- Sets how far the interior of a wall panelboard stands forward of its box. One works on each of four M10 × 1.5 studs, behind the mounting pan: 8,000 a year.
- Pan: its rear face must be settable from 5 to at least 17 mm in front of the box's back sheet.
- At each stud the pan has an 11 mm hole or a 12 mm open notch. Measured from the stud's axis, the pan's edge is 6.5 mm away, and the ear round a hole reaches 13 mm.
- Adjustment is by finger or screwdriver from the front, past the pan's edge, with the pan in place and its front clamp loose.
- Afterwards a clamp in front of the pan is tightened to 10 Nm on the same stud and presses the pan against this part.
- The clamp is a disc 52 mm across, with six slots 4.5 mm wide that end 16 mm from the axis. Loose, it can be backed off 13.5 mm from the pan at any setting and stay on the stud.
- Indoor use; it may stay untouched for years and must still turn.

A hexagon nut reaches 9 mm from the stud's axis, so at most 3 mm of it would show past the pan, too little to turn. A wheel 48 mm across stands 17.5 mm past the pan's edge and 11 mm past an ear, where a finger can turn it. The clamp reaches 2 mm further than the wheel and hides it from the front, so it is first backed off 13.5 mm, and the finger goes in behind it. The pan takes up 1.5 mm of this room with each turn forward, so on a long move the clamp is backed off again.

Six slots, 6 mm wide, take a screwdriver. They end 16 mm from the axis, so a slot that points outward is clear of the pan over its full depth, 3 mm beyond the ear. The clamp still lies in front of it: a blade up to 4 mm wide goes through a slot of the clamp, lined up with one of the wheel, and turns both together. On the same thread they advance alike.

The wheel is 5 mm thick because that is all the room between back sheet and pan at the rearmost setting. Moving forward 12 mm takes eight turns.

Thickness is also thread length. The clamp pulls about 10 / (0.2 × 0.010) = 5 kN. Over 5 mm of M10 thread, with three quarters of the cylinder in shear, that is 5,000 / (π × 8.5 × 5 × 0.75) = 50 MPa, which S235 bears.

At 8,000 a year a die pays: the wheel is pierced, slotted and blanked from strip, then tapped. Yellow zinc keeps the thread from rusting fast.

CAD program (OpenSCAD, mm):

```openscad
// Elevating nut.

$fn = 96;

STUD_D = 10;
DISC_SLOT_ROOT = 16;
DISC_SLOTS = 6;
// the nuts are notched wheels that stand out past the edge of the pan, for a finger or screwdriver
WHEEL_D = 48;
WHEEL_T = 5;
WHEEL_SLOT = 6;

d = WHEEL_D;
bore = STUD_D;
slot = WHEEL_SLOT;
thick = WHEEL_T;

// Round-ended slot along x, centred on the origin
module slot_overall(length, width) {
    hull()
        for (x = [-1, 1])
            translate([x * (length - width) / 2, 0])
                circle(d = width);
}

module wheel() {
    linear_extrude(height = thick)
        difference() {
            circle(d = d);
            circle(d = bore);
            for (i = [0 : DISC_SLOTS - 1])
                rotate(i * 360 / DISC_SLOTS)
                    translate([d / 2, 0])
                        slot_overall(d - 2 * DISC_SLOT_ROOT, slot);
        }
}

wheel();
```
